A tiny motor drives a drone's propeller through a right-angle gear pair; this is the motor's gear. Origin: the point where the two axes cross, z along the motor's axis toward the motor (mm).

1. It meshes with an acetal straight bevel gear: 37 teeth, module 0.4 at the outer end, 20° pressure angle, face width 1.9, teeth thinned by a profile shift of −0.35.
2. The ratio is to be between 4 and 4.2.
3. The motor's shaft is 1 across and ends at z 7. It is knurled to 1.08 from z 7.5 to 11. The motor's face is at z 13.
4. Peak torque is 1.4 mN m, at about 30,000 rpm in flight.
5. The gear can move 0.15 along its own axis, and the pair must not bind.
6. No glue. 200,000 a year.

Nine teeth give 37/9 = 4.11. So few teeth would be undercut and weak, so they are shifted outward by 0.35 of the module, to match the thinned teeth of the gear.

PA6 runs well against acetal, better than acetal against itself. Injection moulding gives the tooth form at no extra cost per piece.

At the mean pitch radius of 1.57 mm, 1.4 mN m makes a tooth force of 0.9 N. The teeth taper toward the origin and span z 5.5 to 7.4. The bore stops at z 7, so most of their length stands on a solid core.

Behind the teeth, a hub about 2.7 mm across runs to z 12, 1 mm short of the motor. It covers the whole knurl. The bore is 0.99 mm, and the knurl bites into it, so the pinion is simply pressed on. A small lead-in starts it straight.

Deep roots and 0.18 mm of backlash in the pair leave room for the gear's end float.

CAD program (CadQuery, mm):

```python
"""Pinion. Along z from the apex of the pair; a gap faces -x, toward the gear."""

import math
import cadquery as cq

RIB_DRAFT = 0.6
MOTOR_FACE = -13
MOTOR_SHAFT_D, MOTOR_SHAFT_L = 1, 6
MODULE, PINION_TEETH, GEAR_TEETH, FACE_WIDTH = 0.4, 9, 37, 1.9
PRESSURE_ANGLE, TOOTH_SHIFT, ADDENDUM = 20, 0.35, 0.85
BACKLASH, DEDENDUM = 0.18, 1.5              # both leave room for the end float; the gear's stouter teeth give most of the backlash
PINION_HUB_D, PINION_BACK = 2.7, -12


def slope(degrees):
    return math.tan(math.radians(degrees))


def turned(*profile):
    """A body of revolution about z from (diameter, z) steps."""
    points = [(0, profile[0][1]), *((d / 2, z) for d, z in profile), (0, profile[-1][1])]
    return cq.Workplane("XZ").polyline(points).close().revolve(360, (0, 0, 0), (0, 1, 0))


def post(d, tip, root, draft=RIB_DRAFT):
    """A round post or core pin, d across at its tip and thicker toward its root."""
    return turned((d, tip), (d + 2 * abs(root - tip) * slope(draft), root))


def tooth_rays(teeth, mate, shift):
    """One straight bevel tooth at its outer end, from root to tip: (radius, distance from the apex along the axis, half angle)."""
    cone, alpha = math.atan2(teeth, mate), math.radians(PRESSURE_ANGLE)
    pitch = MODULE * teeth / 2 / math.cos(cone)
    base, root, tip = pitch * math.cos(alpha), pitch - (DEDENDUM - shift) * MODULE, pitch + (ADDENDUM + shift) * MODULE
    involute = lambda a: math.tan(a) - a
    half = (MODULE * (math.pi / 2 + 2 * shift * math.tan(alpha)) - BACKLASH * teeth / (teeth + mate)) / (2 * pitch) + involute(alpha)
    start = max(base, root + 0.1 * MODULE)
    return [(r * math.cos(cone), MODULE * mate / 2 - (r - pitch) * math.sin(cone), (half - involute(math.acos(min(base / r, 1)))) / math.cos(cone))
            for r in (root, start, (start + tip) / 2, tip)]


rays, big = tooth_rays(PINION_TEETH, GEAR_TEETH, TOOTH_SHIFT), MODULE * GEAR_TEETH / 2


def section(z):
    """The outline of all the teeth at height z."""
    def at(k, ray, side):
        radius, angle = ray[0] * z / ray[1], k * 2 * math.pi / PINION_TEETH + side * ray[2]
        return radius * math.cos(angle), radius * math.sin(angle)

    root, start, middle, tip = rays
    outline = cq.Workplane("XY", origin=(0, 0, z)).moveTo(*at(0, root, -1))
    for k in range(PINION_TEETH):
        if k > 0:
            outline = outline.lineTo(*at(k, root, -1))
        outline = (
            outline
            .lineTo(*at(k, start, -1))
            .threePointArc(at(k, middle, -1), at(k, tip, -1))
            .lineTo(*at(k, tip, 1))
            .threePointArc(at(k, middle, 1), at(k, start, 1))
            .lineTo(*at(k, root, 1))
        )
    return outline.close().val()


teeth = cq.Workplane(obj=cq.Solid.makeLoft([section(big - FACE_WIDTH), section(big)], True))
bore = MOTOR_SHAFT_D - 0.01
pinion = (
    teeth
    .union(post(PINION_HUB_D - 0.1, -PINION_BACK, big))
    .cut(turned((bore + 0.4, -PINION_BACK), (bore, -PINION_BACK - 0.3), (bore, -MOTOR_FACE - MOTOR_SHAFT_L)))
)

result = pinion
```
